Please design the compound gear that takes a pool cleaner's turbine down 8 to 1 and passes the drive on. It turns on a fixed 4 mm pin between a housing lug at 0 and a rocker's plate at 19.6 mm.

Along the pin from the lug:
- up to 3 mm: a wheel of the cam train, 38 teeth, module 1, shift −0.3, 25 mm away (left side only; both sides use the same gear);
- up to 5.6 mm: the 6 mm stack pin on which that wheel runs, also 25 mm away; this gear must keep it from sliding out;
- 5.9 to 11.9 mm: the turbine's pinion, 10 teeth, module 0.8, shift +0.4, 36 mm away;
- from 11.5 mm: the output wheel, 15 mm in tip radius, 39 mm away, with 0.3 mm of play away from the lug;
- 11.7 to 19.3 mm: the rocker's pinion, 21 teeth, module 1, no shift, 16.3 mm away.

A cam hub limits the radius to 33 mm. The turbine stalls at 0.075 N m, and one side may get all of it. Normal speed is 32.5 rpm, in strained pool water. 40,000 a year.

Three meshes on one pin would mean three gears to lock together. One acetal moulding does it, and runs wet on the stainless pin with 0.25 mm of play.

The centre distances fix the teeth. The 8 to 1 wheel has 80 of module 0.8; at 32.5 mm tip radius it just clears the cam hub. The cam train gets 12 teeth and the rocker 11, both of module 1 with a shift of +0.3.

The 11-tooth end is the weak one: 0.075 × 8 = 0.6 N m at 5.5 mm radius is 109 N. It is 8 mm long, so the rocker's pinion bears over at least 7.3 of its 7.6 mm wherever the gear floats, and all teeth have full round roots. The wheel's own teeth see only 19 N, so 5 mm of width will do, with a ring-shaped pocket that leaves a 2.5 mm web.

The whole gear is 19 mm long, which leaves 0.6 mm of end float. In the last 0.1 mm of it the 80-tooth wheel's face touches the output wheel, which has 0.3 mm of play to give way.

The part in build123d (millimetres):

```python
"""Drive gear. A pinion for the cams' drive, the wheel that the turbine turns, and the rocker's sun pinion.

Z runs along the pin from the gear's own end, which floats 0 to 0.6 mm off the housing lug.
"""

import math
from build123d import *

def polar(r, angle, centre=(0, 0)):
    return centre[0] + r * math.cos(math.radians(angle)), centre[1] + r * math.sin(math.radians(angle))


WALL = 2.5
PLAY = 0.25  # on the diameter of a water-lubricated bearing
LEAD = 0.4
DRIVE_TEETH = 80
FINE = 0.8
FINE_SHIFT = 0.4
SUN_TEETH = 11
STEP_PINION = 12
SHIFT = 0.3
DEDENDUM, ROOT_ROUND = 1.35, 0.6  # in modules: the gearbox's teeth have full round roots of that height
FACE = 5
LONG_FACE = 8
LAY_PIN_D = 4


def figure(plane, points):
    """A closed sketch. A point is (u, v), (u, v, radius of its corner), or (u, v, a point on the arc that leads to it)."""
    path = []
    for before, point, after in zip([points[-1], *points], points, [*points[1:], points[0]]):
        here, extra = Vector(*point[:2]), point[2] if len(point) > 2 else None
        if isinstance(extra, tuple) or not extra:
            path.append((here, extra or None))
            continue
        a, b = (Vector(*before[:2]) - here).normalized(), (Vector(*after[:2]) - here).normalized()
        half = math.acos(a.dot(b)) / 2
        path.append((here + a * extra / math.tan(half), None))
        path.append((here + b * extra / math.tan(half), here + (a + b).normalized() * extra * (1 / math.sin(half) - 1)))
    edges = [Edge.make_three_point_arc(p, via, q) if via else Edge.make_line(p, q) for (p, _), (q, via) in zip(path, [*path[1:], path[0]])]
    return plane * Face(Wire(edges))


def prism(plane, points, length, mode=Mode.ADD):
    extrude(figure(plane, points), length, dir=plane.z_dir, mode=mode)


def lathe(points, at=Plane.XY, mode=Mode.ADD):
    """A (radius, height) outline, revolved about the plane's normal."""
    revolve(figure(Plane(at.origin, at.x_dir, -at.y_dir), points), Axis(at.origin, at.z_dir), mode=mode)


def tooth_outline(count, shift, module, addendum, dedendum, backlash, root_round=0):
    """A spur gear of 20 degrees, one tooth on +x, its teeth thinned by backlash; with root_round, one arc joins each flank to the next."""
    angle, pitch = math.radians(20), module * count / 2
    base, tip, root = pitch * math.cos(angle), pitch + module * (addendum + shift), pitch - module * (dedendum - shift)
    start = max(base, root + module * root_round)
    middle = start + 0.4 * (tip - start)

    def flank(r, way, k):
        roll = math.acos(base / max(r, base))
        half = (math.pi / 2 + 2 * shift * math.tan(angle) - backlash / module) / count + math.tan(angle) - angle - math.tan(roll) + roll
        return polar(r, 360 * k / count + way * math.degrees(half))

    points = []
    for k in range(count):
        tooth = [flank(start, -1, k), (*flank(tip, -1, k), flank(middle, -1, k)), flank(tip, 1, k),
                 (*flank(start, 1, k), flank(middle, 1, k))]
        if root_round:
            points += [(*tooth[0], polar(root, 360 * (k - 0.5) / count)), *tooth[1:]]
        else:
            points += [flank(root, -1, k), *tooth, flank(root, 1, k)] if root < base - 0.01 else tooth
    return points


def teeth(count, z, width, shift=0, module=1, addendum=1):
    prism(Plane.XY.offset(z), tooth_outline(count, shift, module, addendum, DEDENDUM, 0.1, ROOT_ROUND), width)


def dish(r0, r1, face, floor):
    """A ring-shaped pocket that leaves a wheel its hub, web and rim."""
    lean = 0.1 * abs(face - floor)
    lathe([(r0, face), (r0 + lean, floor, 0.6), (r1 - lean, floor, 0.6), (r1, face)], mode=Mode.SUBTRACT)


def running_bore(d, end, start=0, leads=(LEAD, LEAD)):
    r = (d + PLAY) / 2
    lathe([(0, start), (r + LEAD, start), (r, start + leads[0]), (r, end - leads[1]), (r + LEAD, end), (0, end)], mode=Mode.SUBTRACT)


with BuildPart() as part:
    teeth(DRIVE_TEETH, FACE + 1, FACE, -FINE_SHIFT, FINE)
    dish(7.5, 26.5, FACE + 1, 2 * FACE + 1 - WALL)  # the left one's rim keeps the stack pin in
    teeth(STEP_PINION, 0, FACE + 1, SHIFT)
    teeth(SUN_TEETH, 2 * FACE + 1, LONG_FACE, SHIFT, 1, 0.95)
    running_bore(LAY_PIN_D, 2 * FACE + 1 + LONG_FACE, 0, (1.7, 1.7))

result = part.part
```
